- Sits at each end of a stack of twenty 0.25 mm spring discs and clamps them round a bolt in a flexible coupling.
- The stack of discs is 5 mm thick and stands midway in a 15 mm gap, with one of these on each side.
- Grips a 14.99 mm bushing that runs through the discs.
- Its back bears on a flat flange round a 13 mm hole, or on a 23 mm collar.
- The collared one faces a 30 mm hole, which it must enter freely as the gap closes by up to 1.78 mm.
- Bolt preload is about 65 kN. At a peak of 11,750 N m, shared by four of the eight bolts on a 160 mm circle, the discs pull each sideways, straight towards the next bolt and 73.9 mm from the axis, with 39.7 kN, 7.5 mm from the flange.
- The discs flex beside it for years and must not be bent over an edge.
- Yearly need: 12,800.

The gap leaves 5 mm for the thickness. The rest follows from two jobs, one on each face.

The back has to keep the bolt from tipping. The sideways pull makes 298 N m at the flange. A 25 mm seat round the 14.95 mm bore, under 65 kN, starts to open at about 276 N m, so at that preload one edge lifts at peak. The 30 mm hole leaves no room for a seat wide enough. The bolt must instead be tightened to 72 kN, which keeps the seat shut up to 305 N m. That is 84% of the proof load of a 1/2-20 bolt of class 10.9, so the bolt must be at least that strong.

The front clamps on a 21 mm flat, which presses with 380 MPa, or 425 MPa at 72 kN. Beyond the flat, a 60 mm radius crown falls away tangentially and ends in a 0.5 mm rim radius. The discs roll onto it instead of kinking, and a 0.25 mm disc on that curve sees about 400 MPa. The outside is 27 mm, which leaves 1.5 mm all round in the 30 mm hole.

The part is turned from 42CrMo4 and hardened. One form wheel grinds flat, crown and rim together, so no step appears between them. The bore is ground 0.04 mm under the bushing for a press fit.

CAD program (FreeCAD, mm):

```python
"""Pack washer."""

import FreeCAD as App
import Part
from FreeCAD import Vector
from math import asin, cos, pi, sin

GAP = 15
DISCS, DISC_T = 20, 0.25
DISC_HOLE = 15  # H7
PACK_T = DISCS * DISC_T
BUSHING_D = DISC_HOLE - 0.01  # a plain sleeve, ground from end to end, so that every disc bears on it
WASHER_D, WASHER_T = 27, (GAP - PACK_T) / 2
WASHER_BORE = BUSHING_D - 0.04  # press fit, H6 on an h6 bushing
SEAT_D = 25  # the washer's back; clamped on the flange, it carries the bolt's overhung moment
CLAMP_D = 21  # the flat that clamps the discs
CROWN_R, RIM_R = 60, 0.5  # beyond the flat the discs roll onto a crown, which limits their bending


def arc(center, radius, start, end):
    """An arc in the XZ plane, its angles measured from straight down towards +x."""
    points = [center + Vector(sin(a), 0, -cos(a)) * radius
              for a in (start, (start + end) / 2, end)]
    return Part.Arc(*points).toShape()


def crown():
    """Half section of a pack washer's face from its flat to its rim: two tangent arcs."""
    sweep_angle = asin(((WASHER_D - CLAMP_D) / 2 - RIM_R) / (CROWN_R - RIM_R))
    wide_center = Vector(CLAMP_D / 2, 0, CROWN_R)
    rim_center = Vector(WASHER_D / 2 - RIM_R, 0, CROWN_R - (CROWN_R - RIM_R) * cos(sweep_angle))
    return [arc(wide_center, CROWN_R, 0, sweep_angle),
            arc(rim_center, RIM_R, sweep_angle, pi / 2)]


arcs = crown()
chamfer = (WASHER_D - SEAT_D) / 2
outline = Part.makePolygon([
    arcs[-1].Vertexes[-1].Point,
    Vector(WASHER_D / 2, 0, WASHER_T - chamfer),
    Vector(SEAT_D / 2, 0, WASHER_T),
    Vector(WASHER_BORE / 2, 0, WASHER_T),
    Vector(WASHER_BORE / 2, 0, 0),
    arcs[0].Vertexes[0].Point,
])
profile = Part.Face(Part.Wire(arcs + outline.Edges))
washer = profile.revolve(Vector(0, 0, 0), Vector(0, 0, 1), 360)

result = washer
Part.show(result)
```
